This is the moving lower jaw of a fish hook remover. It clamps hook wire of 0.6 mm and up against a fixed jaw. Sizes are from its pivot, with the jaw shut.

It turns on a 3 mm rivet in a housing 8 mm wide inside. The housing's half-round ceiling has its crown 10 mm above the pivot, falling to 9.3 mm at 4 mm ahead. The fixed jaw offers two smooth edges, 1.5 mm thick, 2.2 mm above the pivot. They end 26.9 mm ahead, and are 8.6 mm wide overall at 7 mm ahead, 6 at 17.5 and 5.6 at 22.

Two links, 2.4 mm thick together with 6.8 mm eyes, pull rearward on a 3 mm rivet 5.1 mm above the pivot, with up to 1,320 N. That rivet's heads stand 0.8 mm proud on each side. A hook at the tip pushes back with 190 N.

The jaw must drop 34 degrees and stop there against the ceiling, held by up to 37 N in the links. Salt water; 200,000 a year.

A channel of 1.5 mm 304 sheet gives two biting edges and stiffness in one pressing. It is blanked, formed, trimmed with its teeth and pierced from the sides.

The channel narrows from 7.6 mm at the pivot to 5.6 mm near the tip, to meet the fixed edges. Its depth falls from 7.6 to about 4 mm as the bending falls. Each edge has seven rounded teeth at 2.4 mm pitch. Their gaps are 0.49 mm deep, so a 0.6 mm wire stands proud and is gripped.

The cheeks rise to the link rivet and step in by 0.9 mm each, to 5.8 mm overall. Unstepped, the rivet would measure 9.2 mm over its heads and not fit the housing. The step also brings the cheeks close to the links, which shortens the rivet's bending. They are closed in at assembly, once the links lie between them. That lowers all above the step by 0.2 mm, so the press trims and pierces it that much higher: the link rivet's holes 5.3 mm above the pivot, to end at 5.1. Pierced at 5.1, they would end at 4.9, and the links' eyes would touch the pivot rivet.

A horn at the cheeks' rear meets the ceiling at 34 degrees.

CAD program (FreeCAD, mm):

```python
"""Jaw."""

import FreeCAD as App
import Part
from FreeCAD import Vector
from math import atan2, cos, radians, sin, tan

sheet = 1.5
body_width = 11
nested_width = body_width - 2 * (sheet + 0.2)  # the jaw, with its side play in the body, which is the housing
skirt = 21  # depth of a channel as formed, before it is trimmed
tip_radius = 2.6
corner = 0.75  # least radius of a trimmed outline
bite = 2.2
jaw_rows = [(10, nested_width / 2, 9.2), (2.8, nested_width / 2, 7.6), (-4.4, nested_width / 2, 6),
            (-5.3, 3.6, 5.8), (-7, 3.4, 5.4), (-14.5, 3.1, 3.7), (-22, 2.8, 1.8), (-23.5, 2.7, 1.3)]
jaw_tip = (-24.3, -1.8)
teeth, tooth_pitch, first_gap = 7, 2.4, -22.5
tooth_flank, tooth_radius = 27, 0.5  # all crests meet the fixed jaw, and the gaps are under 0.5 deep, so that fine hooks are clamped
cheek_foot = (-4.4, 0.9)
heel_outline, heel_radii = [(5.7, -0.5), (3.3, -4.4), (-0.3, -5.3), (-2.6, -6.8)], (5, 5, 2)
cheek_outline, cheek_radii = [(-2.1, 9.4), (10, 4)], (3, 1)  # its rear horn meets the inside of the body's back, so that the open jaw can't flop
tail_arm = 5.1  # up to the link rivet
joggle, joggle_from, joggle_to = 0.9, 1.4, 3  # the cheeks' tops step in to the links, and so clear the round back
pivot_hole = 3.1


def polar(centre, radius, angle):
    return centre[0] + radius * cos(radians(angle)), centre[1] + radius * sin(radians(angle))


def rounded_face(points, radii):
    """A face with lines through the points, and a radius at each corner after the first."""
    points = points + [points[0]]
    edges = []
    last = points[0]
    for before, at, after, radius in zip(points, points[1:], points[2:], radii):
        if not radius:
            edges.append(Part.LineSegment(last, at).toShape())
            last = at
            continue
        back = (before - at).normalize()
        onward = (after - at).normalize()
        half_angle = back.getAngle(onward) / 2
        start = at + back * (radius / tan(half_angle))
        middle = at + (back + onward).normalize() * (radius / sin(half_angle) - radius)
        end = at + onward * (radius / tan(half_angle))
        edges.append(Part.LineSegment(last, start).toShape())
        edges.append(Part.Arc(start, middle, end).toShape())
        last = end
    edges.append(Part.LineSegment(last, points[-1]).toShape())
    return Part.Face(Part.Wire(edges))


def u_section(x, half, crown, bottom):
    """A U, closed across its ends, with its round back down at the depth crown."""
    a = Vector(x, half, half - crown)
    b = Vector(x, half, -bottom)
    c = Vector(x, -half, -bottom)
    d = Vector(x, -half, half - crown)
    return Part.Wire([
        Part.LineSegment(a, b).toShape(),
        Part.LineSegment(b, c).toShape(),
        Part.LineSegment(c, d).toShape(),
        Part.Arc(d, Vector(x, 0, -crown), a).toShape(),
    ])


def jaw_form(inset):
    """U-sections along x, lofted three at a time and closed by a ball at the tip."""
    rows = [(x, half - inset, crown - inset) for x, half, crown in jaw_rows]
    for angle in (110, 140, 170):
        x, crown = polar(jaw_tip, tip_radius - inset, angle)
        rows.append((x, crown - jaw_tip[1], crown))
    bottom = jaw_rows[0][2] - skirt
    sections = [u_section(x, half, crown, bottom) for x, half, crown in rows]
    # the first three rows are alike and in line, so the rear is a straight channel
    slope = Vector(rows[2][0] - rows[0][0], 0, rows[0][2] - rows[2][2])
    rear = Part.Face(sections[0]).extrude(slope)
    lofts = [Part.makeLoft(sections[k:k + 3], True) for k in range(2, len(rows) - 1, 2)]
    return rear.multiFuse(lofts)


def make_jaw(joggle=joggle):
    """As set on the links. Without the joggle, as it leaves the press, except that there the cheeks'
    edges and holes above the step must lie 0.2 mm higher, which closing them in takes up."""
    rear, ahead, below = jaw_rows[0][0], jaw_tip[0] - 5, -jaw_rows[0][2]
    crest = bite + tooth_radius * (1 / cos(radians(tooth_flank)) - 1)
    root = crest - tooth_pitch / 2 * tan(radians(tooth_flank))
    saw = [(first_gap + k * tooth_pitch / 2, crest if k % 2 else root) for k in range(2 * teeth)]
    land = polar(saw[0], (bite - root) / sin(radians(tooth_flank)), 180 - tooth_flank)

    jaw = jaw_form(0).cut(jaw_form(sheet))

    if joggle:
        cheeks = jaw_rows[2][0]
        outside, inside = nested_width / 2, nested_width / 2 - sheet
        # the sloping faces shift along z, to keep the sheet's thickness
        shift = sheet / 2 * tan(atan2(joggle, joggle_to - joggle_from) / 2)
        cheek_section = [
            (outside, 0), (outside, joggle_from + shift),
            (outside - joggle, joggle_to + shift), (outside - joggle, 2 * tail_arm),
            (inside - joggle, 2 * tail_arm), (inside - joggle, joggle_to - shift),
            (inside, joggle_from - shift), (inside, 0),
        ]
        bend_radii = (1.5 * sheet, sheet / 2, 0, 0, 1.5 * sheet, sheet / 2, 0)
        cheek = rounded_face([Vector(cheeks, y, z) for y, z in cheek_section], bend_radii)
        cheek = cheek.extrude(Vector(rear - cheeks, 0, 0))
        flat_cheeks = Part.makeBox(skirt, body_width, skirt, Vector(cheeks, -body_width / 2, 0))
        jaw = jaw.cut(flat_cheeks).multiFuse([cheek, cheek.mirror(Vector(0, 0, 0), Vector(0, 1, 0))])
    jaw = jaw.removeSplitter()

    outline_points = [
        (ahead, bite), land, *saw, cheek_foot, *cheek_outline, *heel_outline,
        (heel_outline[-1][0], below), (ahead, below),
    ]
    outline = rounded_face(
        [Vector(x, -nested_width, z) for x, z in outline_points],
        [tooth_radius] * (2 * teeth + 1) + [corner, *cheek_radii, *heel_radii, 0, 0, 0],
    ).extrude(Vector(0, 2 * nested_width, 0))
    holes = [
        Part.makeCylinder(pivot_hole / 2, 2 * body_width, Vector(0, -body_width, z), Vector(0, 1, 0))
        for z in (0, tail_arm)
    ]
    return jaw.common(outline).cut(holes[0]).cut(holes[1]).removeSplitter()


result = make_jaw()
Part.show(result)
```
